Four posts in a benchtop plate reader hold an 8 mm thick chamber floor above a 1.5 mm sheet-steel base, with 71.5 mm between the two facing surfaces. From below, the M6 stud of a rubber foot comes through a 6.6 mm hole in the sheet and stands 10.5 mm above it; from above, an M6 countersunk screw on the same axis reaches 12 mm below the floor's underside. If the reader is set down on one corner, a single post may take its whole weight of 230 N. The place is dry and at room temperature, and 1,200 posts are needed a year.

The post is a spacer that also joins two M6 threads on one axis, so a plain turned bar does the whole job. I use aluminium 6061-T6, 16 mm across and 71.5 mm long.

Each end has an M6 thread 14 mm deep. That is more than the 10.5 mm of stud and the 12 mm of screw, so both pull tight before they reach the end of the thread. The core holes run to 17 mm and leave 37.5 mm solid between them.

The 16 mm diameter leaves 5 mm of metal round each thread and a broad ring round the 6.6 mm hole, which clamps the thin sheet against the foot. Strength decides nothing: 230 N on the threaded section is 230/(201 − 28) = 1.3 MPa. A 0.5 mm chamfer at each end takes off the sharp edge.

The model, in CadQuery:

```python
"""Leg."""

import cadquery as cq

PITCH = {2.5: 0.45, 3: 0.5, 4: 0.7, 5: 0.8, 6: 1, 12: 1.5}

SHEET = 1.5
PAN_Z = 25
PAN_TOP = PAN_Z + SHEET
LEG_D = 16
FLOOR_Z = 98


def drill(body, face, d, depth):
    return body.faces(face).workplane(centerOption="ProjectedOrigin", origin=(0, 0, 0)).hole(d, depth)


def tap(body, face, d, depth, pitch=None):
    """A blind thread, its core drilled three pitches deeper."""
    pitch = pitch or PITCH[d]
    body = drill(body, face, d, depth)
    return drill(body, face, d - pitch, depth + 3 * pitch)


length = FLOOR_Z - PAN_TOP
leg = cq.Workplane("XY").circle(LEG_D / 2).extrude(length)
leg = leg.edges("%CIRCLE").chamfer(0.5)
leg = tap(leg, ">Z", 6, 14)
leg = tap(leg, "<Z", 6, 14)

result = leg
```
